A robot's wrist has a flat gear case on its side, which needs a lid that keeps grease in and dust out. It moves close to cartons.

The datum is the upper gear shaft's axis on the case's joint face, y up.

- Case outline: about 100 wide, from y = 46 down to −125.
- Opening: 66 × 141, centred at y = −46.5.
- M5 threads at (±37, 34), (±42, −37) and (±39.5, −106), 12 deep.
- Two 12 mm shafts, at y = 0 and y = −93, stand 1.5 mm out of the joint face and turn.
- The joint is closed with liquid sealant.
- The lid carries no load but knocks. It rides at the end of the arm.
- 400 lids a year.

Nothing should catch on a carton, so the lid follows the case's outline and slopes down to all its edges, with 20 mm roundings along the slopes. That shape comes cheaply from a sand mould. A356 keeps it light at the arm's end.

The sides have 3° of draft. The casting carries 5 mm of stock on its joint face, and the metal is poured in through that stock, so milling removes the gate along with it. The finished lid is 17 high in the middle.

Inside, one milled recess, 40 × 126 and 3 deep, clears both turning shaft ends by 1.5 mm. A wide flat land remains round it for the sealant.

The six screws stand in 13 mm counterbores cut down to a common 5 mm of metal. One length of M5 screw, 16 mm, therefore fits everywhere and enters the case by 11 mm, within its 12 mm of thread.

The counterbores are that deep so that no screw head catches on a carton. The heads are 5 high and reach 10 mm above the joint face, while at their outer edges the slope is down to 10.5 mm at the middle two and 11.6 mm at the lower two. All six heads lie below the slope. On 7 mm of metal they would reach 12 mm, and these four would stand out by 1.5 and 0.4 mm.

The model, in FreeCAD:

```python
"""Gear cover."""

import math
import FreeCAD as App
import Part
from FreeCAD import Vector


def grid(xs, ys):
    return [(x, y) for x in xs for y in ys]


def oblong(x0, x1, y0, y1, r):
    return [(x0, y0, r), (x1, y0, r), (x1, y1, r), (x0, y1, r)]


CLEAR = {5: 5.5}  # ISO 273
IDLER_DOWN = 1.5 * (24 + 38) / 2  # from the module and the teeth of the cross gear and the idler
CASE_PLAN = [(0, 46), (-46, 44, 12), (-51, -37, 200), (-48, -123, 12), (0, -125), (48, -123, 12), (51, -37, 200), (46, 44, 12)]
COVER_T, COVER_SCREWS = 18, grid((-37, 37), [34]) + grid((-42, 42), [-37]) + grid((-39.5, 39.5), [-106])
COVER_SIDE = [(-130, -5), (50, -5), (50, 8), (26, COVER_T - 0.5, 20), (-92, COVER_T - 0.5, 20), (-130, 7)]
COVER_END = [(-56, -5), (56, -5), (56, 6), (32, COVER_T - 1, 20), (-32, COVER_T - 1, 20), (-56, 6)]
COVER_SEAT, COVER_STOCK = 5, 5  # the seats are low enough to keep the screws' heads below the slopes
DRAFT = math.tan(math.radians(3))  # from the bottom of the stock, below the joint face


def outline(points, inset=0, z=0):
    """A wire through corners (u, v) or (u, v, radius), moved inwards by inset."""
    edges, ends = [], []
    for k, corner in enumerate(points):
        before, here, after = (Vector(p[0], p[1], z) for p in (points[k - 1], corner, points[(k + 1) % len(points)]))
        a, b = (before - here).normalize(), (after - here).normalize()
        half = a.getAngle(b) / 2
        inwards = (a + b).normalize()
        here = here + inwards * (inset / math.sin(half))
        r = corner[2] - inset if len(corner) > 2 else 0
        ends.append((here + a * (r / math.tan(half)), here + b * (r / math.tan(half))))
        edges.append([Part.Arc(ends[k][0], here + inwards * (r / math.sin(half) - r), ends[k][1]).toShape()] if r else [])
    for k, (_, end) in enumerate(ends):
        edges[k].append(Part.LineSegment(end, ends[(k + 1) % len(ends)][0]).toShape())
    return Part.Wire(sum(edges, []))


def gear_cover_skin():
    skin = Part.makeLoft([
        outline(CASE_PLAN, COVER_STOCK * DRAFT, 0),
        outline(CASE_PLAN, (COVER_STOCK + COVER_T) * DRAFT, COVER_T),
    ], True, True)
    side = Part.Face(outline(COVER_SIDE))
    side.Placement = App.Placement(Vector(-60, 0, 0), App.Rotation(Vector(1, 1, 1), 120))
    end = Part.Face(outline(COVER_END))
    end.Placement = App.Placement(Vector(0, 140, 0), App.Rotation(Vector(1, 0, 0), 90))
    return skin.common(side.extrude(Vector(120, 0, 0))).common(end.extrude(Vector(0, -280, 0)))


# room for the shaft ends
cuts = [Part.Face(outline(oblong(-20, 20, -IDLER_DOWN - 63, -IDLER_DOWN + 63, 12))).extrude(Vector(0, 0, 3))]
for x, y in COVER_SCREWS:
    # screw holes
    cuts.append(Part.makeCylinder(CLEAR[5] / 2, COVER_SEAT, Vector(x, y, 0)))
    # screw seats
    cuts.append(Part.makeCylinder(13 / 2, COVER_T - COVER_SEAT, Vector(x, y, COVER_SEAT)))

cover = gear_cover_skin()
for cut in cuts:
    cover = cover.cut(cut)

result = cover.removeSplitter()
Part.show(result)
```
